- Presses two stacked pointer rings onto a dividing plate, so that they stay where a finger leaves them.
- The rings turn about a fixed boss, 20.96 in diameter. The boss has a groove 18 in diameter and 2.5 wide, and the groove's lower edge is level with the top of the upper ring.
- Upper ring: 36 outside diameter, flat on top.
- Fitted and removed by hand, from the side, whenever the plate is changed.
- From 20 mm radius outward, the crank's sleeve sweeps past 4 mm above the ring.
- A lock washer, 9 in diameter, lies on the ring's edge with its centre 21.2 from the axis. The clip must leave it room.
- Oil and chips; 1,500 a year.

The clip has to push down on the ring and up under the boss's rim within a 2.5 mm groove. A bowed horseshoe of 0.5 mm spring steel does both. Its crown bears under the rim, and its two ends press on the upper ring. The blank is laser cut and bent at one thickness.

The model shows the clip free, as it is bent. At a height of 2.5 mm it would just fill the groove, and would not press the rings at all. The bow therefore has a free height of 4 mm, from the ends to the top of the crown, so that the groove squeezes it by 1.5 mm. The height comes from the slope of the legs, 17°, as the outline leaves no room for longer ones.

The outline is 34 mm across, inside the 36 mm ring. The mouth is 17.4 mm wide against an 18 mm groove, so it must open by 0.6 mm to snap on, and then it stays. The back is only 3.5 mm wide, so that the mouth can spring. Toward the mouth the clip widens inward to an 18.2 mm circle, which centres it in the groove and reaches under the rim. The open mouth leaves the lock washer free.

An ear, 8 mm wide, bends up at the back for the finger. The squeeze tips it up by some 9°, and once fitted it rises about 2.4 mm above the ring, under the sweeping sleeve.

The model, in FreeCAD:

```python
"""Sector clip, in its free shape; the groove squeezes its bow to 2.5 mm.

A bowed horseshoe spring: its crown bears under the boss's rim, its ends on the upper ring.
z = 0 is the top of the crown, which bears on the underside of the rim.
"""

import FreeCAD as App
import Part
from FreeCAD import Vector
from math import cos, radians, sin

EASY = 0.1
CLIP_GROOVE_D = 18
CLIP_FREE = 4  # height of the free bow, from the ends to the top of the crown
CLIP_T = 0.5
CLIP_D = 34
CLIP_MOUTH = 17.4
CLIP_BEND_R = 15
CLIP_SLOPE = 17  # steep enough for the free height within the outline
EAR_W, EAR_L, EAR_BEND, EAR_R = 8, 6, 25, 2
CLIP_BAND, CLIP_PAD = 3.5, 4  # the narrow back lets the mouth spring open
CLIP_LEG = (CLIP_FREE - CLIP_T - CLIP_BEND_R * (1 - cos(radians(CLIP_SLOPE)))) / sin(radians(CLIP_SLOPE))


def cylinder(radius):
    return Part.makeCylinder(radius, 2 * CLIP_D, Vector(0, 0, -CLIP_D))


def box(x, length, width):
    return Part.makeBox(length, width, 2 * CLIP_D, Vector(x, -width / 2, -CLIP_D))


def clip_relief():
    relief = cylinder(CLIP_D / 2 - CLIP_BAND).common(box(-CLIP_PAD - CLIP_D, CLIP_D, 2 * CLIP_D))
    # the two upright corners are the only straight edges centred on z = 0
    corners = [e for e in relief.Edges if isinstance(e.Curve, Part.Line) and abs(e.CenterOfMass.z) < 0.01]
    return relief.makeFillet(1.5, corners)


def clip_outline():
    outline = cylinder(CLIP_D / 2).fuse(box(-CLIP_D, CLIP_D, EAR_W))
    outline = outline.cut(cylinder(CLIP_GROOVE_D / 2 + EASY))
    outline = outline.cut(clip_relief())
    outline = outline.cut(box(0, CLIP_D, CLIP_MOUTH))
    return outline.removeSplitter()


def polar(length, angle):
    return Vector(length * cos(radians(angle)), 0, length * sin(radians(angle)))


def clip_side(offset):
    """One face of the bent strip, seen from the side, at an offset above its middle line."""
    centre = Vector(0, -CLIP_D, -CLIP_BEND_R - CLIP_T)
    crown_r = CLIP_BEND_R + CLIP_T / 2 + offset
    crown = [centre + polar(crown_r, 90 + a) for a in (-CLIP_SLOPE, 0, CLIP_SLOPE)]
    tip = crown[0] + polar(CLIP_LEG, -CLIP_SLOPE)
    back = crown[2] + polar(CLIP_LEG, 180 + CLIP_SLOPE)
    heel_r = EAR_R + CLIP_T / 2 - offset
    heel_centre = back + polar(heel_r, 90 + CLIP_SLOPE)
    heel = [heel_centre + polar(heel_r, 270 + CLIP_SLOPE - a) for a in (EAR_BEND / 2, EAR_BEND)]
    ear = heel[1] + polar(EAR_L, 180 + CLIP_SLOPE - EAR_BEND)
    edges = [
        Part.LineSegment(tip, crown[0]).toShape(),
        Part.Arc(*crown).toShape(),
        Part.LineSegment(crown[2], back).toShape(),
        Part.Arc(back, *heel).toShape(),
        Part.LineSegment(heel[1], ear).toShape(),
    ]
    return edges, tip, ear


top, top_tip, top_ear = clip_side(CLIP_T / 2)
bottom, bottom_tip, bottom_ear = clip_side(-CLIP_T / 2)
ear_end = Part.LineSegment(top_ear, bottom_ear).toShape()
tip_end = Part.LineSegment(bottom_tip, top_tip).toShape()
profile = Part.Face(Part.Wire(top + [ear_end] + bottom[::-1] + [tip_end]))
clip = profile.extrude(Vector(0, 2 * CLIP_D, 0))
clip = clip.common(clip_outline())

result = clip
Part.show(result)
```
